Insulation is needed between the copper and the iron in the slots of a servomotor's stator, fed by a 400 V inverter.

- The iron is 54 mm long, with sharp punched edges at both ends.
- Slot, by distance from the motor's axis: 3.8 mm wide at 50.3, 7.4 wide at 71, then a round bottom of radius 3.7. Below 50.3 only a 2.2 mm mouth is open, through which the wires are drawn in.
- The wires start to spread sideways 3.5 mm beyond the iron.
- Each slot must keep at least 110 mm² for copper and its closure.
- The winding is class F and is impregnated with resin afterwards.
- 216,000 a year.

Every tenth of thickness costs copper room along the whole slot wall, so I use a thin film: 0.25 mm polyester, in a laminate rated for class F. About 123 mm² stays free.

The liner is 60 mm long. It stands 3 mm out of the iron at each end, which keeps the wires off the punched edge and stops just before they spread.

Its section is a U that follows the slot with 0.02 mm of play. The round end lies on the slot's bottom, and the legs reach right down to the teeth's tips, so no iron is bare beside the wires. The mouth stays open for winding. A flat blank is cut on a steel-rule die and formed hot over a blade of the slot's shape. The resin later fixes it.

The part in build123d (millimetres):

```python
"""Slot liner. Its legs reach down to the teeth's tips."""

import math
from build123d import *

STACK_L = 50
REGISTER_H = 2
IRON_L = STACK_L + 2 * REGISTER_H
SLOTS = 36
SLOT_ANGLE = 360 / SLOTS
TOOTH = 5
SLOT_START = 50.3
SLOT_CENTRE = 71
LINER_T, LINER_CUFF, LINER_PLAY = 0.25, 3, 0.02
LINER_L, LINED = IRON_L + 2 * LINER_CUFF, LINER_PLAY + LINER_T


def polar(radius, angle):
    return radius * math.cos(math.radians(angle)), radius * math.sin(math.radians(angle))


def slot_half_width(x, inset=0.0):
    """The teeth are parallel, so the slot opens outward by the slot angle."""
    half = math.radians(SLOT_ANGLE / 2)
    return (x * math.sin(half) - TOOTH / 2 - inset) / math.cos(half)


SLOT_BOTTOM_R = slot_half_width(SLOT_CENTRE) * math.cos(math.radians(SLOT_ANGLE / 2))


def bullet(start, start_half, end, end_half, tip):
    """A figure along x with a flat start and a round end."""
    with BuildSketch() as figure:
        with BuildLine():
            Polyline((end, end_half), (start, start_half), (start, -start_half), (end, -end_half))
            ThreePointArc((end, -end_half), (tip, 0), (end, end_half))
        make_face()
    return figure.sketch


def slot_figure(start, inset=0.0):
    """The slot along x, from x = start to its round bottom."""
    r = SLOT_BOTTOM_R - inset
    x, y = polar(r, 90 + SLOT_ANGLE / 2)
    return bullet(start, slot_half_width(start, inset), SLOT_CENTRE + x, y, SLOT_CENTRE + r)


with BuildPart() as liner:
    with BuildSketch():
        add(slot_figure(SLOT_START + LINER_PLAY, LINER_PLAY))
        add(slot_figure(SLOT_START, LINED), mode=Mode.SUBTRACT)
    extrude(amount=LINER_L)

result = liner.part
```
